- Job: one of two level bars that join the landing skids of a six-rotor aircraft and carry its cargo box.
- Datum: the bar's middle. At each end it enters a closed socket of 10.1 mm bore, with its mouth at 216.4 mm and its floor at 239.4 mm.
- A level M3 bolt crosses each socket, square to the bar, at 225.4 mm.
- The box is 250 mm wide, stands centred on both bars and weighs 5 kg loaded. Gusts reach 2.5 g, so one bar carries 61 N.
- Clamping collars of 10 mm bore sit on the bar just outside the box, and two 45 mm straps pass under it at 73 mm each side.
- Outdoors, wet grass and dust.
- 120 a year. Every gram counts.

The sockets and collars call for a round 10 mm bar, so the choice left is how much metal to put inside it. I use 7075 tube with a 0.8 mm wall.

Take the bar as simply supported between the socket mouths, 433 mm apart, with 61 N spread over the box's 250 mm. The moment at the middle is 4.7 N m. The tube's section modulus is 49 mm³, so the stress is 96 MPa, well under the alloy's yield. At rest the bar sags about 2 mm.

It is sawn to 478.7 mm, which reaches both socket floors. Two 3.2 mm cross holes, 14 mm from the ends, take the M3 bolts. They are drilled level in a jig, so they lie near the neutral axis for the box's weight, and inside the sockets, where the moment is small. Anodising protects the tube outdoors.

The model, in build123d:

```python
"""Cross bar, along x from its end at x = 0; the brief's datum, the bar's middle, is at x = BAR_L / 2. z is up."""

import math
from build123d import *

BOLT_HOLE = 3.2  # close hole of an M3 cross bolt
TUBE_WALL = 0.8
ARM_D = 25
DOWEL_HOLE = 3.1
SPLAY = 19
SKID_X = 264
BAR_D = 10
SKID_PAD_D = 34
SKID_Z = SKID_PAD_D / 2
BAR_Z = 45
BAR_FLOOR = 15
BAR_BOLT = 29
SIN, COS = math.sin(math.radians(SPLAY)), math.cos(math.radians(SPLAY))
BAR_RUN = (BAR_Z - SKID_Z) / COS
BAR_L = 2 * (SKID_X - BAR_RUN * SIN - BAR_FLOOR)
BAR_HOLES = [BAR_BOLT - BAR_FLOOR, BAR_L - BAR_BOLT + BAR_FLOOR]
HIGH = (Align.CENTER, Align.CENTER, Align.MAX)


def facing(point, way):
    """A place at point whose z axis points the given way."""
    return Plane(origin=point, z_dir=way).location


def bore(place, d, depth, lead_in=0.0):
    """A flat-bottomed hole that goes down from place."""
    with Locations(place):
        Cylinder(d / 2, depth, align=HIGH, mode=Mode.SUBTRACT)
        if lead_in:
            Cone(d / 2, d / 2 + lead_in, lead_in, align=HIGH, mode=Mode.SUBTRACT)


def through(place, d):
    with Locations(place):
        Cylinder(d / 2, 4 * ARM_D, mode=Mode.SUBTRACT)


d = BAR_D
length = BAR_L
cross_holes = BAR_HOLES
under_holes = ()
wall = TUBE_WALL

with BuildPart() as tube:
    with BuildSketch(Plane.YZ):
        Circle(d / 2)
        Circle(d / 2 - wall, mode=Mode.SUBTRACT)
    extrude(amount=length)
    for x in cross_holes:
        through(facing((x, 0, 0), (0, 1, 0)), BOLT_HOLE)
    for x in under_holes:
        bore(Pos(x, 0, 0), DOWEL_HOLE, d)

result = tube.part
```
